As a robot's lift chain wears, its idler wheel has to be moved to keep it tight. This part carries the idler and is adjusted from above once the battery is out.

Datum: idler axis in its working position, at the top of the support pads; x forward.
- Idler: 55.3 mm across its teeth, hangs below, on an M8 stud; the teeth are centred 10.8 mm below the pads' tops.
- Pads: 24 mm square, tapped M8, at (67, ±70).
- Travel: 8 mm back to fit the chain, 40 mm forward to take up wear.
- Adjuster block: 30 mm wide, welded underneath from x = 112 to 124.7. A screw in it pushes against the chassis.
- A wall rises from the chassis floor 34.8 mm behind the axis, battery supports at y = ±110, and the battery 21.2 mm above the pads.
- The chain pulls rearward with up to 1.1 kN.

The adjuster screw holds the chain's pull, so the slider only has to stay flat and be clamped. A flat plate of 6.35 mm S235 does that, cut in one pass by laser and zinc plated after its adjuster block is welded on.

Two slots set the travel. Seen from the moving plate, the fixed bolts pass from x = 75 to x = 27, so the slots are 48 mm between end centres and 9 mm wide. At ±70 mm they are wide apart, which keeps the idler from twisting under load.

The outline follows the work: 170 mm across at the slots, narrowing to a 44 mm nose over the adjuster block, with 6 mm corners. Behind the idler's 9 mm hole it ends at 22 mm. Run fully back, the plate still clears the wall by 4.8 mm, but the idler does not: its teeth reach 27.65 + 8 = 35.65 mm behind the working axis, 0.8 mm too far, and strike a plain wall before the slots end. So a notch at the wall's foot, 30 mm wide and 15 mm high, centred on the idler, is asked of the wall's designer. The teeth enter it over a width of 14 mm and up to 11 mm above the floor, so they run clear in it, and the slots keep their full length.

Plate, washer and bolt head stack to 16 mm, under the battery's 21.2.

CAD program (build123d, mm):

```python
"""Idler slider. A jack screw draws it along its slots to tension the chain; its bolts are reached with the battery lifted out"""

from build123d import *

WEB = 6.35
CLEAR = {3: 3.4, 4: 4.5, 5: 5.5, 6: 6.6, 8: 9, 10: 11}
BOTH = (1, -1)
IDLER_X = -267
SLIDER = [(-22, 25), (15, 85), (90, 85), (105, 22), (130, 22)]
SLIDER_SCREW_AT = (-200, 70)
SLIDER_TRAVEL = (-8, 40)  # back to fit the chain; on to take up 2% of wear

x, y = SLIDER_SCREW_AT
with BuildPart() as slider:
    with BuildSketch() as outline:
        Polygon(*[(u, -v) for u, v in SLIDER], *SLIDER[::-1], align=None)
        fillet(outline.vertices(), 6)
        Circle(CLEAR[8] / 2, mode=Mode.SUBTRACT)
        with Locations([(x - IDLER_X - sum(SLIDER_TRAVEL) / 2, s * y) for s in BOTH]):
            SlotCenterToCenter(SLIDER_TRAVEL[1] - SLIDER_TRAVEL[0], CLEAR[8], mode=Mode.SUBTRACT)
    extrude(amount=WEB)

result = slider.part
```
